Each track wheel of a mower turns on two 6204 bearings (bore 20 mm, inner ring 28.6 mm outside) on a fixed 20 mm axle between the legs of a steel beam. Between each bearing's outer face and the beam leg there is a gap of 6.0 mm; something must fill it, so that the axle's nut clamps the inner rings while wheel, seals and outer rings run free. Side force reaches 1.7 kN on a 35° bank, in mud and water, and 4,800 pieces are needed a year.

Only the inner ring may be touched, and that settles the shape: a plain ring 26.9 mm outside, just under the 28.6 mm of the inner ring. It is turned and parted off from S235 tube with a 3.2 mm wall, so at 4,800 a year little steel becomes chips.

The bore of 20.5 mm slides over the axle without locating on it.

At 5.9 mm long, each ring leaves 0.1 mm. The stack then goes between the beam's legs by hand, and the nut draws the legs in to clamp it.

The section is 238 mm², so the side force adds only 1,700 / 238 = 7 MPa. The outer edges are broken by 0.3 mm, and zinc plating keeps rust away from the bearing seals.

CAD program (build123d, mm):

```python
"""Wheel collar."""

from build123d import *

PLATE = 4
WHEEL_HALF = 52
SPACER_D = 26.9
SPACER_WALL = 3.2
BEAM_HALF = 62
COLLAR = BEAM_HALF - PLATE - WHEEL_HALF - 0.1


def outline(points, radii=None):
    """A polygon; a point with a third number is rounded by that radius."""
    with BuildSketch(mode=Mode.PRIVATE) as face:
        flat = [p[:2] for p in points]
        area = sum(a[0] * b[1] - a[1] * b[0] for a, b in zip(flat, flat[1:] + flat[:1]))
        Polygon(*(flat if area > 0 else flat[::-1]), align=None)
        for p in points:
            if len(p) > 2 or radii:
                fillet(face.vertices().sort_by_distance((*p[:2], 0))[0], p[2] if len(p) > 2 else radii)
    return face.sketch


def turned(profile, mode=Mode.ADD):
    """Revolves (radius, z) points about Z."""
    revolve(Plane.XZ * outline(profile), Axis.Z, mode=mode)


def sleeve(d, bore, length, edge=0.3):
    turned([(bore / 2, 0), (d / 2 - edge, 0), (d / 2, edge), (d / 2, length - edge), (d / 2 - edge, length), (bore / 2, length)])


with BuildPart() as collar:
    sleeve(SPACER_D, SPACER_D - 2 * SPACER_WALL, COLLAR)

result = collar.part
```
